We need the inner side walls and back wall of a reach-in refrigerator's food compartment.

Datum: middle of the cabinet's front face; x right, y rearward, z up. The outer shell lies at x = ±698.5 and y = 777 mm, with at least 50 mm wanted from there to the lining's face. At the front, the lining turns inward to the door openings' outer edges at x = ±632.5, its face 51.8 mm behind the datum. Separate ceiling and floor pans join it at z = ±726.

Six shelf uprights are screwed on with M5, into tapped steel plates, 5 mm thick, that are taped to the lining's rear before the foam is poured. The screws sit at z = 539.5 and -639.5:
- back wall, upper screws x = -597, -55.5, 20.5, 562; lower x = -562, -20.5, 55.5, 597
- right wall, upper y = 142.5, lower 107.5; left wall the reverse

A 12 mm drain falls rearward at 3° through x = 0, z = 479. One upright may carry 89 kg: a quarter of three shelves, each of 5 kg with 113 kg on it. Food acids and wet cloths touch it; corners need a radius of at least 6 mm. Volume: 1,200 a year.

One folded wrap makes both sides and the back, so no seam lies in the corners where food collects. It is stainless 304, which stands food acids, at 0.8 mm, because the foam behind supports it.

The inside faces lie at x = ±647.5 and y = 726 mm, which leaves 51 mm for the wall. The upright corners have an inside radius of 9 mm. At the front, each side turns in 15 mm and ends at the opening's edge.

The wrap is 1,452 mm high, so it can be cut from sheet 1,500 mm wide, and its unfolded length is under 2.7 m. It is laser cut flat, with all holes, and then folded.

Twelve 5.3 mm holes take the uprights' M5 screws. The drain's hole is 13 mm, enough for a 12 mm tube that passes at 3°. The upper and lower edges stay plain, ready for welding to the ceiling and floor pans.

The part in FreeCAD (millimetres):

```python
"""Liner."""

import math
import FreeCAD as App
import Part
from FreeCAD import Vector

WIDTH = 1397
HEIGHT = 1584
DEPTH, WALL, SEAM = 792, 51, 15  # body, insulated wall, flanges
SKIN = 0.8
LINER_R = 9
FRAME = 66  # face of jambs, header and sill
HALF_W, HALF_H = WIDTH / 2, HEIGHT / 2
BACK = DEPTH - SEAM  # outer face of the back
JAMB_X, HEAD_Z = HALF_W - FRAME, HALF_H - FRAME
ROOM_X, ROOM_Y, ROOM_Z = HALF_W - WALL, BACK - WALL, HALF_H - WALL
TALL_OPEN = 2 * HEAD_Z
PILASTER_L = 1219
PILASTER_W = 50
PILASTER_Z = -50
INNER_X, OUTER_X, SIDE_Y = 38, ROOM_X - 68, 125  # where the pilasters stand
EVAPORATOR_D = 88
EVAPORATOR_Y = 480
HOUSING_L, HOUSING_H = 260, 228
HOUSING_Y = EVAPORATOR_Y + EVAPORATOR_D / 2 + 6 - HOUSING_L / 2
TRAY_L = 110
FALL = 3
DRAIN_D = 12
CLEAR = 5.3
TRAY_Y = HOUSING_Y + (HOUSING_L - TRAY_L) / 2 - 0.5
TRAY_Z = ROOM_Z + SKIN + 0.1 - HOUSING_H  # on a film of sealant
SPOUT_Z = TRAY_Z - 22  # the drain elbow's corner
PILASTER_SCREW_X, PILASTER_SCREW_Z = PILASTER_W / 2 - 7.5, PILASTER_L / 2 - 20


def drain_z(y):
    """The height of the drain's middle, where it has fallen to at y."""
    return SPOUT_Z - (y - TRAY_Y) * math.tan(math.radians(FALL))


def block(half_x, y0, y1):
    """A block as tall as the liner, from y0 to y1."""
    return Part.makeBox(
        2 * half_x, y1 - y0, TALL_OPEN, Vector(-half_x, y0, -TALL_OPEN / 2)
    )


def round_uprights(shape, radius):
    """The block with its vertical edges rounded."""
    uprights = [e for e in shape.Edges if e.BoundBox.ZLength > 1]
    return shape.makeFillet(radius, uprights)


def make_liner():
    room = round_uprights(block(ROOM_X, WALL + SKIN, ROOM_Y), LINER_R)
    opening = block(JAMB_X, WALL - 1, WALL + SKIN + 1)
    liner = round_uprights(
        block(ROOM_X + SKIN, WALL, ROOM_Y + SKIN), LINER_R + SKIN
    )
    liner = liner.cut(room).cut(opening)

    reach = SKIN + 1
    holes = []

    # pilaster screws in the back
    for s in (-1, 1):
        for x in (INNER_X, OUTER_X):
            for end in (-1, 1):
                start = Vector(
                    s * x - end * PILASTER_SCREW_X,
                    ROOM_Y - reach,
                    PILASTER_Z + end * PILASTER_SCREW_Z,
                )
                holes.append(
                    Part.makeCylinder(CLEAR / 2, 2 * reach, start, Vector(0, 1, 0))
                )

    # pilaster screws in the sides
    for s in (-1, 1):
        for end in (-1, 1):
            start = Vector(
                s * ROOM_X - reach,
                SIDE_Y + s * end * PILASTER_SCREW_X,
                PILASTER_Z + end * PILASTER_SCREW_Z,
            )
            holes.append(
                Part.makeCylinder(CLEAR / 2, 2 * reach, start, Vector(1, 0, 0))
            )

    # drain
    holes.append(
        Part.makeCylinder(
            (DRAIN_D + 1) / 2,
            2 * reach,
            Vector(0, ROOM_Y - reach, drain_z(ROOM_Y)),
            Vector(0, 1, 0),
        )
    )

    return liner.cut(holes)


result = make_liner()
Part.show(result)
```
